Behind the deck of an analyzer stands a large white cover. It hides the drives, while an arm reaches forward through it. 150 a year.

All sizes in mm from the bench under the left front corner (x right, y back, z up):

- The arm sweeps x 250–688, z 351–403. Its wider rear part stays behind y 318 and must not be touched.
- A shield hangs from the arm in front. Between z 182 and 241 it reaches back to y 290, and it sweeps x 272–691.
- A fixed guard, x 694–698, z 357–400, runs back through the cover beside the arm.
- The crossbeam that carries the arm, z 327–335, has its front at y 317.
- The deck's top is z 142, its right edge x 761. A raised band on it, x 162–260, stands 3 higher. The tub below the deck has its right edge at x 755 and its top at z 80.
- A cuvette tower, x 180–246 and up to z 536, has its back at y 300. Two M4 screws tie it through the cover at x 213, z 195 and 245.
- A syringe pump shows its face at x 742–810, z 272–406.
- A steel partition, front face y 328, offers M4 screws at x 480 and 680, z 200 and 305.
- The rear cover's flange, x 19–849 and up to z 498, fits inside the rim at y 340–344.
- A rinse tube passes at x 804, z 435.

At 841 x 481 mm and 150 a year, vacuum forming in 4 mm ABS is the affordable way to make one seamless cover. A router then cuts the openings. The outer sides have 6° of draft, and those of the recess 3° or more, so the sheet leaves the tool.

The recess is the main feature. Its floor is at y 312, so the tower fits in front with room for spacers. The floor's back, at y 316, clears the crossbeam by 1 mm and the arm's rear part by 2 mm. Behind it, 12 mm remain for glued bosses that take the partition's screws.

The arm's slot is 452 x 60 mm: 3 mm from the arm at the left end, 11 at the right, 5 below and 3 above. The guard stands in those 11 mm, 6 from the arm and 1 from the slot's end. The pump's opening leaves 1 mm all round. The lower edge is cut to the deck, and the top of the recess is notched for the tower.

The front is bowed to a 6.5 m radius, which stiffens a panel this wide. Twelve shallow grooves mark the recess.

The part in CadQuery (millimetres):

```python
"""Wall."""

import math
import cadquery as cq

CLEAR = {2.5: 2.9, 3: 3.4, 4: 4.5, 5: 5.5}  # clearance holes by thread


def row(middle, pitch, count):
    return [middle + (k - (count - 1) / 2) * pitch for k in range(count)]


def mid(pair):
    return (pair[0] + pair[1]) / 2


def span(pair):
    return pair[1] - pair[0]


def about(middle, width):
    return middle - width / 2, middle + width / 2


SKIN = 4
EDGE_R = 8
CREASE_R = 4
THINNING = 0.85  # of the sheet, on an edge
DECK_W = 760
DECK_Z = 142
SKIRT_Z = 76
BAND_X = (161, 261)
BAND_RISE = 3
TUB_X = (5, 755)
WALL_X, WALL_Z, WALL_RIM_Y, WALL_DRAFT = (14, 855), (26, 507), 344, 6
WALL_Y, WALL_LEAN, WALL_R = 272, 3, 6500  # its bowed front at deck height, leaning back
BAY_X, BAY_TOP, BAY_Y = (179, 701), 408, 312  # floor of the recess in which the arm works
SLOT_X, SLOT_Z = (247, 699), (346, 406)
LEDGE_X, LEDGE_Z = 372, 178
FLUTES_X, FLUTE_W, FLUTE_Z, FLUTE_DEPTH = row(468, 36, 12), 4, 188, 1.5
TOWER_TIES = [(213, 195), (213, 245)]
TUBE_BUSH_AT = (804, 435)
TOWER_AT = (213, 171)
TOWER_R = 33
TOWER_DEPTH = 129
PUMP_AT = (770, 305)
PUMP_X = (-28, 40)
PUMP_Z = (272, 406)


def front(y):
    """A workplane seen from the front: x, z. It extrudes toward -y."""
    return cq.Workplane("XZ", origin=(0, y, 0))


def block(x, y, z, r=0):
    """A block between three pairs of sizes, its edges along y rounded by r."""
    body = cq.Workplane("XY").box(span(x), span(y), span(z)).translate((mid(x), mid(y), mid(z)))
    return body.edges("|Y").fillet(r) if r else body


def posts(points, y, d, height):
    """Cylinders that run back from y."""
    return front(y).pushPoints(points).circle(d / 2).extrude(-height)


def wall_face(w):
    """What lies behind the wall's bowed, leaning front."""
    deck = cq.Plane((0, WALL_Y, DECK_Z), (1, 0, 0), (0, math.tan(math.radians(WALL_LEAN)), 1))
    return cq.Workplane(deck).workplane(offset=-200).moveTo(DECK_W / 2, WALL_R).circle(WALL_R - w).extrude(700)


def wall_bay(w):
    """The recess, with the ledge in its lower right corner. Each side has its own slope."""
    sides = [(DECK_Z - 30, -1, 6), (LEDGE_X, 1, 8), (LEDGE_Z, -1, 20), (BAY_X[1], 1, 6), (BAY_TOP, 1, 16), (BAY_X[0], -1, 3)]

    def outline(height):
        """The corners of the recess at a height above its floor."""
        bottom, end, ledge, right, top, left = [
            p + way * (w * math.tan(math.radians(45 - a / 2)) + height * math.tan(math.radians(a)))
            for p, way, a in sides
        ]
        corners = [(left, bottom), (end, bottom), (end, ledge), (right, ledge), (right, top), (left, top)]
        return [(x, BAY_Y + w - height, z) for x, z in corners]

    floor, mouth = outline(0), outline(BAY_Y - WALL_Y + 12)
    loops = [floor, mouth] + [[floor[k - 1], floor[k], mouth[k], mouth[k - 1]] for k in range(len(floor))]
    faces = [cq.Face.makeFromWires(cq.Wire.makePolygon(loop, close=True)) for loop in loops]
    bay = cq.Workplane(obj=cq.Solid.makeSolid(cq.Shell.makeShell(faces)))

    radii = (CREASE_R + 2 + w,) * 2 + (EDGE_R - w,) + (CREASE_R + 2 + w,) * 3
    for low, high, r in zip(floor, mouth, radii):
        middle = tuple(mid(pair) for pair in zip(low, high))
        bay = bay.edges(cq.selectors.NearestToPointSelector(middle)).fillet(r)
    return bay.faces(">Y").edges().fillet(CREASE_R + w)


def wall_body(w):
    body = (
        front(WALL_RIM_Y)
        .moveTo(mid(WALL_X), mid(WALL_Z))
        .rect(span(WALL_X) - 2 * w, span(WALL_Z) - 2 * w)
        .extrude(90, taper=WALL_DRAFT)
        .edges()
        .filter(lambda e: abs(e.tangentAt(0.5).y) > 0.5)
        .fillet(EDGE_R + 3 - w)
        .intersect(wall_face(w))
        .cut(wall_bay(w))
    )
    face = body.faces("%CYLINDER").sort(lambda f: f.Area())[-1]
    return face.edges().fillet(EDGE_R - THINNING * w)


THROUGH_Y = (WALL_RIM_Y - 99, WALL_RIM_Y + 1)


def wall_foot():
    """What is cut away where the wall stands on the deck."""
    return (
        block((-20, DECK_W + 2.5), THROUGH_Y, (SKIRT_Z - 8, DECK_Z + 0.5), 9)
        .union(block((-20, TUB_X[1] + 2), THROUGH_Y, (-10, SKIRT_Z + 20)))
        .union(block((BAND_X[0] - 8, BAY_X[0] + 30), THROUGH_Y, (SKIRT_Z, DECK_Z + BAND_RISE + 0.5), 9))
    )


TOWER_NOTCH = (about(TOWER_AT[0], 2 * TOWER_R + 2), (WALL_Y - 20, TOWER_AT[1] + TOWER_DEPTH + 1), (BAY_TOP - 20, WALL_Z[1] + 20))

flutes = (
    front(BAY_Y + FLUTE_DEPTH)
    .pushPoints([(x, mid((FLUTE_Z, SLOT_Z[0] + 10))) for x in FLUTES_X])
    .slot2D(SLOT_Z[0] + 10 - FLUTE_Z + FLUTE_W, FLUTE_W, 90)
    .extrude(FLUTE_DEPTH)
)

wall = (
    wall_body(0)
    .cut(wall_body(SKIN))
    .cut(wall_foot())
    .cut(block(SLOT_X, THROUGH_Y, SLOT_Z, 4.5))
    .cut(block((PUMP_AT[0] + PUMP_X[0] - 1, PUMP_AT[0] + PUMP_X[1] + 1), THROUGH_Y, (PUMP_Z[0] - 1, PUMP_Z[1] + 1), 4.5))
    .cut(block(*TOWER_NOTCH))
    .cut(flutes)
    .cut(posts(TOWER_TIES, BAY_Y, CLEAR[4], SKIN))
    .cut(posts([TUBE_BUSH_AT], WALL_Y, 6.5, 50))
)

result = wall
```
